Two grab shells are timed by a link on each side, and this is its main member. Datum: the first pin's axis, at the bar's inner face; x runs to the second pin, 981.9 mm away.

Both pins are 50 mm. At the first, the bar swings on a pressed-in bronze bush, 60 mm outside and 28 mm long, and the pin's head leaves 35 mm for the bar and a 4.8 mm washer. At the second, the pin is fixed in the bar, and the load arrives 15 mm inboard of the inner face. A cheek and its spacer are welded to that face from x 662 on, and a stiffener from 392 to 662.

With the shells shut, a hub of 55 mm radius stands with its axis 107 mm from the line between the pins. A jammed shell pulls or pushes 110 kN. Wet ash around; 60 a year.

Width is capped by the hub: 107 − 55 leaves 52 mm beside the pin line. The bar is 100 mm wide with round ends, so it passes with 2 mm. Thickness is 30 mm, which covers the 28 mm bush and fits under the pin's head with the washer.

At the bushed eye 40 × 30 mm of steel remains, and 110 kN gives 92 MPa. In push the bar would buckle at π² × 210,000 × 225,000 / 982² = 484 kN. The load leaves the bar's middle gradually, because it arrives inboard at the far end. Where the stiffener begins it is 12 mm off, and bending and direct stress add up to about 125 MPa.

S355 does all this and welds well. The blank is plasma-cut. The eyes, 60 and 50 mm, are milled in one setting after the cheek is welded on, so the heat can't change their distance. Both have 1 mm lead-ins.

The part in build123d (millimetres):

```python
"""Link bar."""

import math
from build123d import *

def sin(a):
    return math.sin(math.radians(a))


def cos(a):
    return math.cos(math.radians(a))


def polar(r, a, origin=(0, 0)):
    return origin[0] + r * cos(a), origin[1] + r * sin(a)


LEAD_IN = 1
PIVOT_X = 500
TRAVEL = 80
LEVER_R, LEVER_ANGLE, LUG_ANGLE = 165, 133, -70


def link_span(lug_r, closed):
    (a, b), (c, d) = polar(LEVER_R, LEVER_ANGLE - closed), polar(lug_r, LUG_ANGLE - closed)
    return 2 * PIVOT_X + a + c, d - b


def timed_lug():
    """The lug radius at which the crossed link brings both lips to the centre line."""
    r = LEVER_R
    for _ in range(30):
        r -= (math.hypot(*link_span(r, 0)) - math.hypot(*link_span(r, TRAVEL))) / 2
    return r


LINK_L = math.hypot(*link_span(timed_lug(), 0))
PIN_D = 50
PIN_BUSH_D = 60
LINK_T = 30
LINK_W = 100


def led_in(piece, *bores):
    """Chamfers both mouths of the bores of these diameters."""
    with BuildPart() as part:
        add(piece)
        chamfer([e for e in part.edges().filter_by(GeomType.CIRCLE) if any(abs(2 * e.radius - d) < 0.01 for d in bores)], LEAD_IN)
    return part.part


start = 0
end = LINK_L
bores = [(0, PIN_BUSH_D), (LINK_L, PIN_D)]
t = LINK_T

with BuildPart() as part:
    with BuildSketch():
        with Locations((start, 0)):
            Rectangle(end - start, LINK_W, align=(Align.MIN, Align.CENTER))
        for x, d in bores:
            with Locations((x, 0)):
                Circle(LINK_W / 2)
                Circle(d / 2, mode=Mode.SUBTRACT)
    extrude(amount=t)

result = led_in(part.part, *[d for _, d in bores])
```
